Wafers of 100, 150 and 200 mm are baked on this 200 × 200 mm face at up to 450 °C, and 200 a year are needed. It must reach 100 °C from cold within 5 minutes on a 1 kW heater pressed to its underside by eight M5 screws on a 70 mm grid, in a deck opening of 205 × 205 mm. From its centre, it rests on posts at x, y ±91 under 4 × 12 mm shoulders with 6 × 3 mm heads that may not stand proud; 3 mm lift pins rise at 17 mm radius, at 0°, 120° and 240°; vacuum, 0.8 bar below the room, arrives at the centre by an M6 stem; M5 sensors enter from below at (−10, 45) and (20, 58), an M5 earth stud at (78, −40); and two 4 mm pins with 1.9 × 7 mm pegs locate each wafer at ±35°.

Aluminium 6061-T6 spreads heat well and heats quickly: 1.6 kg × 0.9 kJ/kg·K × 80 K / 1 kW is about 115 s before losses. It is milled, ground and hard anodised, with all tapped holes plugged to keep their threads bare: the coat insulates, and would cut the plate off from its earth stud. On each finished plate, stud to M6 stem must measure under 0.1 ohm before the heater is connected; a clamp screw would not do, as it also meets the stud through the steel plate that presses the heater.

At 450 °C it grows 200 × 25.5e-6 × 430 = 2.2 mm, using 1.1 of the 2.5 mm a side. It is also soft, so no corner screw clamps it: seats 3.2 mm deep leave 11.8 mm of plate under each 12 mm shoulder. Radial slots of 7 × 4.1 mm keep it centred, and are set 0.5 mm inward in x and y so that the shoulders are near mid-slot at half heat.

The 15 mm thickness leaves 3 mm above the tapped holes, which are drilled 12 mm deep. A vacuum ring of 28 mm radius lies outside the lift pins yet under the smallest wafer, fed by three grooves between the pins. Their 410 mm² at 0.08 MPa hold with 33 N. Three pairs of 2 mm holes take the locating pegs.

The part in FreeCAD (millimetres):

```python
"""Hot plate. Soft at full heat, so no screw is tightened against it: it floats on its standoffs, and its threads carry only light springs."""

from math import cos, radians, sin
import FreeCAD as App
import Part
from FreeCAD import Vector

PLATE, PLATE_T, PLATE_EDGE, PLATE_SCREWS = 200, 15, 0.4, 182
SEAT_D = 8.5
SEAT_DEPTH = 3.2
SEAT_INSET = 0.5
SEAT_SLOT = (7, 4.1)
GROOVE_R, GROOVE_W, GROOVE_DEPTH, VACUUM_D = 28, 1.6, 0.4, 1.5  # under the wafer
WAFERS = (100, 150, 200)
LOCATOR_D = 4
LOCATOR_ANGLE = 35
PEG_HOLE = 2
PEG_L = 7
CLAMP_PITCH = 70
TAP_DEPTH = 10.5
DRILL_DEPTH = 12
SENSORS = [(-10, 45), (20, 58)]
EARTH_ROD = (78, -40)
PIN_HOLE = 3.3
PIN_R = 17


def corners(length, width):
    return [(a * length / 2, b * width / 2) for a in (-1, 1) for b in (-1, 1)]


def polar(radius, *angles):
    return [(radius * cos(radians(a)), radius * sin(radians(a))) for a in angles]


SEATS = corners(PLATE_SCREWS - 2 * SEAT_INSET, PLATE_SCREWS - 2 * SEAT_INSET)  # centred on their screws at half heat
SPOKES = (60, 180, 300)
PINS = polar(PIN_R, 0, 120, 240)
LOCATORS = [p for d in WAFERS for p in polar((d + LOCATOR_D) / 2 + 0.1, LOCATOR_ANGLE, -LOCATOR_ANGLE)]
CLAMP_SCREWS = [(a * CLAMP_PITCH, b * CLAMP_PITCH) for a in (-1, 0, 1) for b in (-1, 0, 1) if a or b]
Z = Vector(0, 0, 1)


def discs(z, height, *patterns):
    """Round holes to cut, from z upwards, as pairs of diameter and places."""
    return [Part.makeCylinder(d / 2, height, Vector(x, y, z)) for d, places in patterns for x, y in places]


def slot(length, width):
    """A slot along x, through the plate."""
    r = width / 2
    a = length / 2 - r
    z = -PLATE_T
    outline = Part.Wire([
        Part.LineSegment(Vector(-a, -r, z), Vector(a, -r, z)).toShape(),
        Part.Arc(Vector(a, -r, z), Vector(a + r, 0, z), Vector(a, r, z)).toShape(),
        Part.LineSegment(Vector(a, r, z), Vector(-a, r, z)).toShape(),
        Part.Arc(Vector(-a, r, z), Vector(-a - r, 0, z), Vector(-a, -r, z)).toShape(),
    ])
    return Part.Face(outline).extrude(Vector(0, 0, PLATE_T))


plate = Part.makeBox(PLATE, PLATE, PLATE_T, Vector(-PLATE / 2, -PLATE / 2, -PLATE_T))
plate = plate.makeFillet(1, [e for e in plate.Edges if abs(e.CenterOfMass.z + PLATE_T / 2) < 0.01])
plate = plate.makeChamfer(PLATE_EDGE, [e for e in plate.Edges if e.CenterOfMass.z > -0.01])

# radial slots keep the plate centred as it grows
plate = plate.cut([slot(*SEAT_SLOT).rotated(Vector(), Z, 45 * x / y).translated(Vector(x, y, 0)) for x, y in SEATS])
plate = plate.cut(discs(-PLATE_T, PLATE_T, (PIN_HOLE, PINS), (VACUUM_D, [(0, 0)])))
plate = plate.cut(discs(-SEAT_DEPTH, SEAT_DEPTH, (SEAT_D, SEATS)))
plate = plate.cut(discs(-PEG_L - 1, PEG_L + 1, (PEG_HOLE, LOCATORS)))

# a vacuum ring outside the lift pins, fed between them
base = Vector(0, 0, -GROOVE_DEPTH)
ring = Part.makeCylinder(GROOVE_R + GROOVE_W / 2, GROOVE_DEPTH, base).cut(
    Part.makeCylinder(GROOVE_R - GROOVE_W / 2, GROOVE_DEPTH, base))
spoke = Part.makeBox(GROOVE_R, GROOVE_W, GROOVE_DEPTH, Vector(0, -GROOVE_W / 2, -GROOVE_DEPTH))
groove = ring.multiFuse([spoke.rotated(Vector(), Z, a) for a in SPOKES]).removeSplitter()
plate = plate.cut(groove)

for places, thread, core in (([*CLAMP_SCREWS, *SENSORS, EARTH_ROD], 5, 4.2), ([(0, 0)], 6, 5)):
    plate = plate.cut(discs(-PLATE_T, TAP_DEPTH, (thread, places)))
    plate = plate.cut(discs(-PLATE_T, DRILL_DEPTH, (core, places)))

result = plate
Part.show(result)
```
